We need the toothed bar that a gantry's drive pinion runs along. It lies on a shoulder of the beam, with its back against the beam's face; the corner between them has a fillet of up to 1.5 mm. Measured from the middle of the bar and up from the shoulder, the beam has eight M6 holes at 125 mm pitch, 9 mm high. Two 6 mm dowels are reamed in place.

The pinion has 20 teeth, normal module 2.5, 20° pressure angle, left-hand helix of 19.53°, 53.05 mm pitch diameter, 58 mm over the tips and 25 mm width. Its axis runs 48 mm above the shoulder. It pushes with 5.65 kN along the bar, 2.2 kN downwards and 2.0 kN across it, reversing all day in dust. Bars are 1,000 mm long and must join end to end without a break in the teeth. We make 1,500 a year.

Fifteen teeth of 8.333 mm fit each hole pitch, so a metre holds exactly 120. I cut both ends on the slant of the teeth, through the middle of a gap, and two bars then make one whole gap.

The bar is C45, 24 mm square, which puts the pitch line at 21.5 mm and nearly covers the pinion's width. The teeth are cut, induction-hardened against dust and reversing, then ground on the flanks. The roots are one full radius of 1.25 mm, which spares them a sharp corner and leaves 0.5 mm under the pinion's tips.

The M6 heads sink into 11 × 7 mm counterbores, with 4 mm of steel between them and the roots. Two 5.7 mm holes leave stock for reaming to 6 mm. The dowels alone would see 5,650 / 56.5 = 100 MPa. A 2 mm chamfer clears the beam's fillet.

The model, in CadQuery:

```python
"""Rack. Origin in the middle of the base's back edge. The ends follow the teeth, through the middle of a gap, so that bars join."""

import math
import cadquery as cq


def tan(degrees):
    return math.tan(math.radians(degrees))


PRESSURE_ANGLE = 20
MODULE = 2.5
RACK_TEETH = 120
RACK_LENGTH, RACK_SIDE, RACK_CHAMFER = 1000, 24, 2
RACK_PITCH = RACK_LENGTH / RACK_TEETH
HELIX = math.degrees(math.acos(math.pi * MODULE / RACK_PITCH))  # 19 deg 31' 42"
RACK_SKEW = RACK_SIDE * tan(HELIX)
RACK_PITCH_LINE = RACK_SIDE - MODULE
RACK_VEE, RACK_ROOT_R = math.pi * MODULE / 4 / tan(PRESSURE_ANGLE), 1.25  # depth under the pitch line at which a gap's flanks would meet; full root radius
RACK_HOLES, RACK_HOLE_PITCH, RACK_HOLE_HEIGHT = 8, 125, 9
RACK_HOLE, RACK_COUNTERBORE = 7, (11, 7)  # for ISO 4762 M6
RACK_DOWEL, RACK_DOWEL_SPAN = 5.7, 936.6  # reamed to 6 on the machine
RACK_HOLE_X = [(k - (RACK_HOLES - 1) / 2) * RACK_HOLE_PITCH for k in range(RACK_HOLES)]
RACK_DOWEL_X = [-RACK_DOWEL_SPAN / 2, RACK_DOWEL_SPAN / 2]

half, deep = RACK_LENGTH / 2, RACK_VEE + 1.2 * MODULE
vee = (
    cq.Sketch()
    .polygon([(0, 0), (deep * tan(PRESSURE_ANGLE), deep), (-deep * tan(PRESSURE_ANGLE), deep), (0, 0)])
    .vertices("<Y")
    .fillet(RACK_ROOT_R)
    .reset()
)
gap = (
    cq.Workplane(
        cq.Plane(
            origin=(0, 0, RACK_PITCH_LINE - RACK_VEE),
            xDir=(RACK_SIDE, -RACK_SKEW, 0),
            normal=(-RACK_SKEW, -RACK_SIDE, 0),
        )
    )
    .placeSketch(vee)
    .extrude(1.5 * RACK_SIDE, both=True)
)
rack = (
    cq.Workplane("XY")
    .polyline([(-half, 0), (-half - RACK_SKEW, -RACK_SIDE), (half - RACK_SKEW, -RACK_SIDE), (half, 0)])
    .close()
    .extrude(RACK_SIDE)
    # clears the corner of the machine's shoulder
    .faces(">Y")
    .edges("<Z")
    .chamfer(RACK_CHAMFER)
    .pushPoints([(k * RACK_PITCH - half, 0) for k in range(RACK_TEETH + 1)])
    .cutEach(lambda loc: gap.val().moved(loc))
    .copyWorkplane(cq.Workplane("XZ", origin=(0, -RACK_SIDE, 0)))
    .pushPoints([(x, RACK_HOLE_HEIGHT) for x in RACK_HOLE_X])
    .cboreHole(RACK_HOLE, *RACK_COUNTERBORE)
    .pushPoints([(x, RACK_HOLE_HEIGHT) for x in RACK_DOWEL_X])
    .hole(RACK_DOWEL)
)

result = rack
```
